- Closes the milling chamber of a bread maker from below, lets rice in, and turns the kneading dome above it. It pulls off by hand with the dome and opens without tools.
- Datum: the flat floor beneath, z upward.
- Shaft: 20 mm pilot, then a hexagon 17 mm across flats from z = 6.6 to its end at 11.6 mm; an O-ring at z = 4.8 mm stands out to 20.7 mm.
- Cutter: 24 mm radius, arm tips down to z = 9.75 mm; its hub's underside is at 12.4 mm.
- Dome: rim at z = 5 mm, 67 mm inside; three claws, 20° wide, from z = 5 to 7 mm, reach in to radius 31.15 mm. Baffles end at z = 9.7 mm. Locking twist: 30°.
- Surrounding wall: radius 39.7 mm.
- Kneading torque 2.5 N·m; baked at 180 °C; food contact.
- 50,000 a year.

Bayonet, spring latch, vanes and socket in one piece call for moulding. PPS-GF40 takes the heat, and the shape needs no slides.

- **Socket:** hexagon plus pilot, 10.5 mm long, with 0.15 mm of play. A 20.15 mm bore squeezes the O-ring enough to hold the unit, yet it pulls off.
- **Flow:** the plate sits 4.5 mm above the floor and has nine 8 mm inlets under the cutter's arms, which clear it by 2.7 mm.
- **Vanes:** nine beneath, 1.7 mm off the floor. Three reach radius 38 mm to sweep out to the wall.
- **Bayonet:** flanges pass over the claws, and stops take about 26 N from each (2500/(3 × 32)).
- **Latch:** part of the rim is cut free as a finger 1.3 mm thick and about 15 mm long. It bends 0.9 mm as a claw passes, a strain of 3 × 1.3 × 0.9/(2 × 15²) = 0.8%, and is at rest when locked. Its root has a 1.5 mm radius against cracking.

The part in CadQuery (millimetres):

```python
"""Guard. Here z = 0 is under its plate, 4.5 mm above the floor from which the brief measures."""

from math import cos, radians, sin, tan
import cadquery as cq

PAN_T = 1.8
WELL_H = 140.5
CAP_H = 8.5
LARGE_WASHER = (14.2, 20, 0.5)
LARGE_SEAL = (20, 30, 5)
END_PLAY = 0.3
BUSH_DROP = 1.8
HEAD_D = LARGE_SEAL[0]
HEAD_L = 17.5
HEX_AF = 17
HEX_L = 5
GUARD_D, GUARD_FLANGE_D, GUARD_T, GUARD_RIM_T, GUARD_GAP = 62, 66.2, 2.5, 1.7, 4.5  # grains pass through the gap under it
SLEEVE_D, SLEEVE_DOWN, SLEEVE_PLAY, SLEEVE_DRAFT, INLET_D, INLET_AT, INLETS = 25, 3.4, 0.15, 0.6, 8, 19.5, 9
VANE_T, VANE_H, VANE_END, WIPER_END = 2, 2.8, 27.5, 38  # they sweep the floor of the well in kneading
GATE_FLAT = 1  # on one flange: it keeps the gate's vestige clear of the dome
CLAW_ANGLE, TWIST, STOP_ANGLE, SLIT_ANGLE = 20, 30, 7, 2.5  # degrees
CLAW_PLAY = 0.15
LATCH_T, LATCH_GAP, LATCH_CATCH = 1.3, 1.5, 0.9  # the finger bends by 0.8% as the claw passes
LATCH_ROOT_R, LATCH_SETBACK = 1.5, 2.5  # the stop at the finger's root stands back by so many degrees, so that the claw clears the radius
EAR_H = 9.5
FLOOR_Z = EAR_H + WELL_H - PAN_T
BUSH_Z = FLOOR_Z - BUSH_DROP
HOLLOW_Z = BUSH_Z - LARGE_WASHER[2] - END_PLAY - HEAD_L
GUARD_Z = FLOOR_Z - CAP_H - GUARD_GAP
SLEEVE_H = GUARD_Z - HOLLOW_Z


def slope(angle):
    return tan(radians(angle))


def polar(r, angle):
    return r * cos(radians(angle)), r * sin(radians(angle))


def sector(inner, outer, start, end, height, z=0):
    """A piece of a ring, between two angles, that stands on z."""
    middle = (start + end) / 2
    return (
        cq.Workplane("XY", origin=(0, 0, z))
        .moveTo(*polar(inner, start))
        .lineTo(*polar(outer, start))
        .threePointArc(polar(outer, middle), polar(outer, end))
        .lineTo(*polar(inner, end))
        .threePointArc(polar(inner, middle), polar(inner, start))
        .close()
        .extrude(height)
    )


def guard_socket():
    """Fits the head of the hollow shaft: a lead-in, a round pilot and the hexagon."""
    bore, seat = (HEAD_D + SLEEVE_PLAY) / 2, SLEEVE_H - HEX_L
    pilot = (
        cq.Workplane("XZ")
        .polyline([(0, -SLEEVE_DOWN), (bore + 0.5, -SLEEVE_DOWN), (bore, 0.9 - SLEEVE_DOWN), (bore, seat), (0, seat)])
        .close()
        .revolve(360, (0, 0, 0), (0, 1, 0))
    )
    hexagon = (
        cq.Workplane("XY", origin=(0, 0, seat))
        .polygon(6, (HEX_AF + SLEEVE_PLAY + 2 * HEX_L * slope(SLEEVE_DRAFT)) / cos(radians(30)))
        .extrude(HEX_L, taper=SLEEVE_DRAFT)
    )
    return pilot.union(hexagon)


sleeve, rim, flange = SLEEVE_D / 2, GUARD_D / 2, GUARD_FLANGE_D / 2
inside, tooth, locked, stop = rim - GUARD_RIM_T, rim + CLAW_PLAY + LATCH_CATCH, TWIST / 2, TWIST / 2 + CLAW_ANGLE
guard = (
    cq.Workplane("XZ")
    .polyline([(0, -SLEEVE_DOWN), (sleeve, -SLEEVE_DOWN), (sleeve + 0.1, 0), (rim, 0), (rim, 2 * GUARD_T), (inside, 2 * GUARD_T), (inside, GUARD_T),
               (sleeve - 0.2, GUARD_T), (sleeve - 0.5, SLEEVE_H), (0, SLEEVE_H)])
    .close()
    .revolve(360, (0, 0, 0), (0, 1, 0))
    .edges("%CIRCLE")
    .filter(lambda e: e.radius() < inside - 1 and e.Center().z > -1)
    .fillet(0.8)
)

# bayonet: each claw comes in between two flanges, and turns under one of them as far as its stop
for turn in (0, 120, 240):
    guard = guard.union(sector(rim - 1, flange, turn + locked + SLIT_ANGLE, turn + 120 - locked, GUARD_T, GUARD_T))
    for start in (turn - locked - STOP_ANGLE, turn + stop):
        guard = guard.union(sector(rim - 1, flange, start, start + STOP_ANGLE, GUARD_T))
guard = guard.cut(cq.Workplane("XZ", origin=(0, flange - GATE_FLAT, 0)).rect(GUARD_D, 8 * GUARD_T).extrude(-GUARD_T))

# latch: at the first claw the rim is cut free, and its tooth springs out behind the claw
slit = (
    sector(rim - LATCH_T - LATCH_GAP, rim - LATCH_T, -locked, locked + SLIT_ANGLE, SLEEVE_H, -1)
    .edges("|Z")
    .filter(lambda e: e.Center().y < 0)
    .fillet(0.7)
    .union(sector(inside, flange + 1, locked, locked + SLIT_ANGLE, SLEEVE_H, -1))
)
root = sector(rim, flange + 2, -locked - LATCH_SETBACK, 0, SLEEVE_H, -1).edges("|Z").edges("<X").fillet(LATCH_ROOT_R)
guard = guard.cut(slit).cut(root)
guard = guard.union(
    cq.Workplane("XY")
    .polyline([polar(rim - 0.4, locked - 7), polar(tooth, locked - 2), polar(rim - 0.1, locked - 0.1)])
    .close()
    .extrude(2 * GUARD_T)
)

for count, end in ((INLETS, VANE_END), (3, WIPER_END)):
    guard = guard.union(
        cq.Workplane("XY")
        .polarArray((end + sleeve - 1.5) / 2, stop + STOP_ANGLE / 2, 360, count)
        .slot2D(end - sleeve + 1.5, VANE_T)
        .extrude(-VANE_H, taper=2)
    )
guard = guard.cut(
    cq.Workplane("XY")
    .polarArray(INLET_AT, stop + STOP_ANGLE / 2 + 180 / INLETS, 360, INLETS)
    .circle(INLET_D / 2)
    .extrude(GUARD_T)
)
guard = guard.cut(guard_socket())

result = guard
```
